Under the head of a hotel robot, a soft line of light should show guests that it is awake. Light leaves the plastic head shell through four slots in its flat underside, and this part turns it into a ring.

- The flat underside is a soft square (superellipse, exponent 3.2), 334 × 312 mm.
- The slots are 60 × 4 mm. Two lie across at 150 mm ahead of and behind the centre, and two lie lengthwise at 161 mm to each side.
- An opening for the head's stand, 172 mm wide, runs from 14 to 122 mm ahead of the centre and must stay free.
- It carries no load, but it is seen from below and wiped.
- No screws may show.
- Yearly need: 1,000.

Light enters only at the slots, so the ring has to scatter it and carry it from one to the next. Opal acrylic scatters it well, and its cut edge glows near the slots, but for the same reason light gets only a few centimetres along it. About 200 mm of ring lies between one of the four slots and the next, so with these alone the corners stay dark, and guests see four bars instead of a ring. The shell's designer is therefore asked for twelve more 4 mm slots along the ring's middle line, three of about 43 mm through each corner. About 15 mm stays whole between neighbouring slots, and 30 mm at each of the shell's four screw posts, which stand beside that line. Light then has only about 15 mm to go along the ring from the nearest slot.

The ring follows the head's outline, 332 × 310 mm outside and 10 mm wide, a little more at the corners. Its middle line runs exactly over the slots, which leaves 3 mm of bonding face on each side of a 4 mm slot. It ends 1 mm inside the edge of the flat, so it lies fully supported, and it stays well clear of the stand's opening.

It is flat, 3 mm thick and has no holes, because adhesive holds it. A laser cuts it straight from sheet, and 1,000 a year of so plain a shape does not call for a mould. The laser leaves stress in the edges, which adhesive or an alcohol wipe can craze, so the rings are annealed at 80 °C before they are bonded.

The part in CadQuery (millimetres):

```python
"""Glow ring."""

import math
import cadquery as cq

WALL = 3
HEAD_SIZE, HEAD_FULLNESS = (205, 194), 3.2


def closed_curve(points):
    return cq.Workplane("XY").spline(
        points, periodic=True, parameters=list(range(len(points) + 1)), makeWire=True
    )


def soft_square(size, inset):
    """The head's outline, a superellipse, drawn in by inset."""
    a, b, n = size[0] - inset, size[1] - inset, HEAD_FULLNESS
    turns = [math.radians(94.5 + 9 * k) for k in range(40)]
    reach = [(abs(math.cos(t) / a) ** n + abs(math.sin(t) / b) ** n) ** (-1 / n) for t in turns]
    return closed_curve([(r * math.cos(t), r * math.sin(t)) for t, r in zip(turns, reach)])


ring = (
    soft_square(HEAD_SIZE, 39)
    .extrude(WALL)
    .cut(soft_square(HEAD_SIZE, 49).extrude(WALL))
)

result = ring
```
